This part closes the right side of a tracked pool robot and carries its rear wheel, under water, 60,000 a year. Measure x back from the front axle, y from the middle, z from the pool floor. The rear axle is at x 318, z 40. Its bushing has a 23.7 mm bore from y 157.5 to 189, drafted 0.6 degrees, with two 2.3 mm key notches. An 18.1 mm plug enters the axle 26 mm, and its 4.2 mm screw 10.5 mm deeper; two teeth on the plug, 3.6 mm wide and 1.8 mm deep, sit in the axle's end in line with x, so that the wheel can't turn the screw. The hull's side, at y 143, has 6.1 mm peg holes at (x, z) 82/80 and 214/68; its rounded corner takes 3.5 mm screws at x 243 (y 139) and 260 (y 130), z 33 and 68. A 114 mm guard surrounds the front axle at z 69; behind the axle its lip, 61.5 mm in radius, laps over this part's face at y 153. The track, outside y 159 and with its lower run below z 13, pulls 54 N forward, 200 N in a jam; setting down adds 75 N upward.

Stiffness decides this part. In a jam the two wheel loads add up to 214 N, about 22 mm outside the axle's shoulder. On a 23.4 mm tube with an 18 mm bore that is only about 5.8 MPa, but a leaning wheel would steer the track off.

So the arm is a deep hollow box in ABS. It sweeps inward round the hull's corner to four screw seats, with slanting braces inside against twist. I estimate 1 to 1.5 mm of movement at the wheel for each 100 N, to be tested.

The arm, hollow axle and 2.5 mm side face are one moulding, drawn along the axle, so one core forms bore and hollow. The face, at y 153, and the arm's rim, at 155.8, stay at least 3.2 mm inside the track; a ledge runs out over its lower run to y 183. Two pegs locate it on the hull, and a cut-out of 58 mm radius clears the guard's 114 mm body, whose lip keeps the front edge on. Keys at the axle's shoulder hold the bushing.

The part in build123d (millimetres):

```python
"""Right panel, drawn flat: x as in the brief, y is the brief's z, and z the distance from the middle.
The last line mirrors it, so that the finished solid's z is minus the brief's y. The tub is the hull."""

from functools import cache
from math import acos, cos, pi, radians, tan
from build123d import *

WALL = 2.5
DRAFT = 0.6
SMALL, MEDIUM, LARGE = 2.9, 3.5, 4.2  # thread-forming screws
PILOT = {SMALL: 2.3, MEDIUM: 2.8, LARGE: 3.3}
CLEAR = {SMALL: 3.3, MEDIUM: 4.0, LARGE: 4.7}
BOSS = {SMALL: 6.6, MEDIUM: 7.6, LARGE: 8.8}
WHEELBASE = 318
TRACK_IN = 159
TRACK_PITCH = 10.18
FRONT_TEETH = 40
REAR_TEETH = 22
BELT, CLEAT = 2.4, 3.2
FRONT_R, REAR_R = (teeth * TRACK_PITCH / (2 * pi) for teeth in (FRONT_TEETH, REAR_TEETH))
FRONT_Z, REAR_Z = (r + BELT / 2 + CLEAT for r in (FRONT_R, REAR_R))
STUB_D, STUB_BORE, STUB_SHOULDER, STUB_END, STUB_BOSS = 23.4, 18.4, -1.5, 30, 4
FLOOR = 20
TUB_TOP = 165
TUB_HALF = 143
TUB_REAR = 287
TUB_CORNER = 66
TUB_FRONT = [(16, TUB_HALF, 5), (-6, 112, 60), (-17, 55, 150)]
TUB_ARCH = [(-30, 101), (17.5, 62, 28), (19, FLOOR, 4)]  # round the brush
DRAIN_FOOT, DRAIN_HEAD = (279, FLOOR), (TUB_REAR, 74)
GUARD_R = 57
PANEL_FACE, PANEL_END, LEDGE_OUT, ARM_FACE, ARM_RIM, ARM_R = 153, 237, 183, 128, 155.8, 28
PANEL_TOP = [(PANEL_END, 79), (40, 115)]
ARM_ROOT = [(295, ARM_FACE, 16), (271, 107)]  # the arm's inner face sweeps into the tub
PANEL_PEGS, PEG_D = [(82, 80), (214, 68)], 6
ARM_POSTS = (243, 260)
ARM_LEVELS = (33, 68)
ARM_SEAT = 7
ARM_BRACES, ARM_BRACE_TOP = [((266, 18), (296, 66)), ((266, 76), (296, 15))], 146


def lean(height, draft=DRAFT):
    return abs(height) * tan(radians(draft))


def both(half):
    """A whole outline from the corners of its +y half."""
    return [*half, *((p[0], -p[1], *p[2:]) for p in half[::-1] if p[1])]


def outline(corners, grow=0.0):
    """A closed wire through corners (x, y) or (x, y, radius), moved outward by grow."""
    spots = [Vector(*c[:2]) for c in corners]
    turn = 1 if sum(a.cross(b).Z for a, b in zip(spots, spots[1:] + spots[:1])) > 0 else -1
    rounds = []
    for k, p in enumerate(spots):
        u, v = (p - spots[k - 1]).normalized(), (spots[(k + 1) % len(spots)] - p).normalized()
        p = p + Vector(u.Y + v.Y, -u.X - v.X) * (turn * grow / (1 + u.dot(v)))
        r = corners[k][2] if len(corners[k]) > 2 else 0
        r = r and max(r + (grow if turn * u.cross(v).Z > 0 else -grow), 0.4)
        half = acos(min(u.dot(v), 1)) / 2
        rounds.append((p - u * (r * tan(half)), r and p + (v - u).normalized() * (r / cos(half) - r), p + v * (r * tan(half))))
    edges = []
    for (a, mid, b), after in zip(rounds, rounds[1:] + rounds[:1]):
        edges += [Edge.make_three_point_arc(a, mid, b)] if isinstance(mid, Vector) else []
        edges.append(Edge.make_line(b, after[0]))
    return Wire(edges)


def sketch(corners, at=0.0, grow=0.0, on=Plane.XY):
    """The face inside these corners, looking along the plane's normal."""
    face = Face(outline(corners, grow))
    return on.offset(at) * (face if face.normal_at().Z > 0 else -face)


def block(corners, start, end, draft=DRAFT, grow=0.0, on=Plane.XY):
    """The outline at start, drawn to end and narrowing on its way by the draft."""
    way = on.z_dir * (1 if end > start else -1)
    solid = Solid.extrude(sketch(corners, start, grow, on), way * abs(end - start))
    if not draft:
        return solid
    sides = [f for f in solid.faces() if abs(f.normal_at().dot(way)) < 0.5]
    return solid.draft(sides, Plane(on.offset(start).origin, z_dir=way), draft)


def across(corners, y0=-250, y1=250, grow=0.0):
    """A side profile (x, z), drawn from y0 to y1."""
    return block(corners, -y0, -y1, 0, grow, Plane.XZ)


def slab(x0, x1, y0, y1, z0, z1):
    return Solid.make_box(abs(x1 - x0), abs(y1 - y0), abs(z1 - z0), Plane((min(x0, x1), min(y0, y1), min(z0, z1))))


def peg(x, y, start, end, d, draft=DRAFT, on=Plane.XY):
    """A round of diameter d at start that narrows toward end by the draft."""
    at = Plane(on.from_local_coords((x, y, start)), x_dir=on.x_dir, z_dir=on.z_dir * (1 if end > start else -1))
    long = abs(end - start)
    return Solid.make_cone(d / 2, d / 2 - lean(long, draft), long, at) if draft else Solid.make_cylinder(d / 2, long, at)


def hole(x, y, start, end, d, on=Plane.XY):
    return peg(x, y, start, end, d, 0, on)


def boss(x, y, tip, root, screw):
    return peg(x, y, tip, root, BOSS[screw], -DRAFT)


def pilot(x, y, mouth, end, screw):
    """A screw's core hole, with its lead-in."""
    way = 1 if end > mouth else -1
    return peg(x, y, mouth, end, PILOT[screw] + 0.1, 0.55).fuse(peg(x, y, mouth, mouth + way * 0.6, PILOT[screw] + 0.8, 40))


def rib(a, b, root, tip, thick):
    """A straight rib from a to b, of that thickness at its tip."""
    n = (Vector(*b) - Vector(*a)).normalized().cross(Vector(0, 0, thick / 2))
    return block([(p[0] + s * n.X, p[1] + s * n.Y) for p, s in ((a, 1), (b, 1), (b, -1), (a, -1))], tip, root, -DRAFT)


def around(solid, count, first=0.0):
    return [solid.rotate(Axis.Z, first + 360 * k / count) for k in range(count)]


def cut(*tools):
    add(list(tools), mode=Mode.SUBTRACT)


def common(a, b):
    return max((a & b).solids(), key=lambda solid: solid.volume)


@cache
def tub(grow=0.0):
    plan = both([*TUB_FRONT[::-1], (TUB_REAR, TUB_HALF, TUB_CORNER)])
    rise = (DRAIN_HEAD[0] - DRAIN_FOOT[0]) / (DRAIN_HEAD[1] - DRAIN_FOOT[1])
    side = [*TUB_ARCH, (*DRAIN_FOOT, 10), (DRAIN_FOOT[0] + rise * (200 - FLOOR), 200), (TUB_ARCH[0][0], 200)]
    return common(block(plan, FLOOR - 5, TUB_TOP + (2 if grow < 0 else 0), -DRAFT, grow - lean(5)), across(side, grow=grow))


ARM_SCREWS = [(x, z) for x in ARM_POSTS for z in ARM_LEVELS]


def corner_side(x):
    """The outer face of the tub's rear corner."""
    return TUB_HALF - TUB_CORNER + (TUB_CORNER ** 2 - (x - TUB_REAR + TUB_CORNER) ** 2) ** 0.5


FLAT = Plane.XZ.location


def stub(x, y, base):
    """The hollow axle of a wheel, with the screw boss inside and the bushing's shoulder and keys."""
    shoulder, end = TRACK_IN + STUB_SHOULDER, TRACK_IN + STUB_END
    axle = peg(x, y, base, end, STUB_D + 2 * lean(shoulder - base))
    webs = [rib((x + u * 10.5, y + v * 10.5), (x + u * 17, y + v * 17), base, shoulder, 2) for u, v in ((1, 0), (0, 1), (-1, 0), (0, -1))]
    keys = [rib((x + u * 15, y), (x + u * 17, y), shoulder, shoulder + 1.8, 1.9) for u in (-1, 1)]
    axle = axle.fuse(*webs, *keys).cut(peg(x, y, end, base, STUB_BORE), slab(x - 15, x + 15, y - 2, y + 2, end - 2, end))
    return axle.fuse(boss(x, y, TRACK_IN + STUB_BOSS, base, LARGE)).cut(pilot(x, y, TRACK_IN + STUB_BOSS, base + 0.5, LARGE))


def on_tub(solid, gap=0.0):
    """What of a flat-drawn solid lies outside the tub."""
    return solid.cut(FLAT.inverse() * tub(gap))


def arm_outline():
    end, top = WHEELBASE + ARM_R, REAR_Z + ARM_R
    return [(PANEL_END - WALL, FLOOR), (287, FLOOR, 40), (310, REAR_Z - ARM_R, 26), (end, REAR_Z - ARM_R, ARM_R - 2), (end, top - 3, ARM_R - 3), (PANEL_END - WALL, PANEL_TOP[0][1])]


def arm_cup(grow=0.0):
    """The hollow arm that carries the rear wheel."""
    root = ARM_ROOT[-1][1]
    plan = across([(200, 170), (370, 170), (370, ARM_FACE), *ARM_ROOT, (200, root)], 0, 100, grow)
    cup = common(block(arm_outline(), PANEL_FACE, root - 5, 1, grow), plan)
    rounded = [e for e in cup.edges() if e.center().Z < ARM_FACE + 4 and e.center().X > ARM_ROOT[-1][0] + 2 and e.length < ARM_R * pi / 2]
    return cup.fillet(7 + grow, rounded)


LEDGE = [(PANEL_FACE - 1, FLOOR), (168, 19, 40), (LEDGE_OUT, 14.5), (LEDGE_OUT, 16.8), (168, 21.4, 42), (PANEL_FACE - 1, FLOOR + 2.45)]
LEDGE_X = (60, 285)
PANEL_LINE = [(65, 23), (99, 63, 34), (PANEL_END - 1, 39)]


def arm_seat(x):
    """Where the head of an arm's screw bears."""
    return round(corner_side(x)) + ARM_SEAT


def side_panel():
    back = PANEL_FACE - WALL
    with BuildPart() as panel:
        extrude(sketch([(40, FLOOR), (PANEL_END, FLOOR), *PANEL_TOP], back), WALL)
        add(on_tub(rib((52, FLOOR + 1.3), (PANEL_END - 2, FLOOR + 1.3), back, TUB_HALF - 1, 2.2), 0.1))
        cut(hole(0, FRONT_Z, 130, 160, 2 * GUARD_R + 2))
        # the raised line that runs back into the arm
        add(block([*PANEL_LINE, *((p[0] + (2.4 if k == 0 else 1.1 * (k == 1)), p[1] - 2 * (k > 0), *(r - 2 for r in p[2:])) for k, p in list(enumerate(PANEL_LINE))[::-1])], PANEL_FACE, PANEL_FACE + 2.5, 0))
        webs = [common(rib((PANEL_END - 1, z0), (302, z1), ARM_ROOT[-1][1], PANEL_FACE, 1.6), arm_cup(-WALL / 2)) for z0, z1 in ((41, 38), (60, 47))]
        add(on_tub(arm_cup().cut(arm_cup(-WALL)).fuse(*webs), 0.3))
        add(block(arm_outline(), PANEL_FACE, ARM_RIM, 0).cut(block(arm_outline(), PANEL_FACE, ARM_RIM, 0, -WALL)))
        add(stub(WHEELBASE, REAR_Z, ARM_FACE + WALL))
        add(block([(p[1], p[0], *p[2:]) for p in LEDGE], *LEDGE_X, 0, on=Plane.YZ))
        seats = [peg(x, z, arm_seat(x), ARM_ROOT[-1][1], BOSS[MEDIUM] + 0.4, -DRAFT) for x, z in ARM_SCREWS]
        seats += [rib((x, FLOOR), (x, PANEL_TOP[0][1]), ARM_ROOT[-1][1], arm_seat(x) - 0.5, 2) for x in ARM_POSTS]
        seats += [rib((PANEL_END - 1, z), (ARM_POSTS[1], z), ARM_ROOT[-1][1], arm_seat(ARM_POSTS[1]) - 0.5, 1.8) for z in ARM_LEVELS]
        seats += [rib(a, b, ARM_ROOT[-1][1], ARM_BRACE_TOP, 1.4) for a, b in ARM_BRACES]
        seats += [Pos(WHEELBASE, REAR_Z) * web for web in around(rib((STUB_D / 2 - 0.7, 0), (2 * ARM_R, 0), ARM_FACE, ARM_BRACE_TOP, 1.4), 4, 45)]
        add([on_tub(common(seat, arm_cup(-WALL / 2))) for seat in seats])
        add([on_tub(peg(x, y, TUB_HALF - 1, back, PEG_D + 3, -DRAFT)) for x, y in PANEL_PEGS] + [peg(x, y, TUB_HALF - 3, back, PEG_D - 0.1, -DRAFT) for x, y in PANEL_PEGS])
        cut(*(peg(x, z, arm_seat(x), ARM_ROOT[-1][1], CLEAR[MEDIUM]) for x, z in ARM_SCREWS), *(peg(x, y, TUB_HALF - 4, back, PEG_D - 2.4) for x, y in PANEL_PEGS))
    return panel.part


result = mirror(side_panel(), Plane.XY)
```
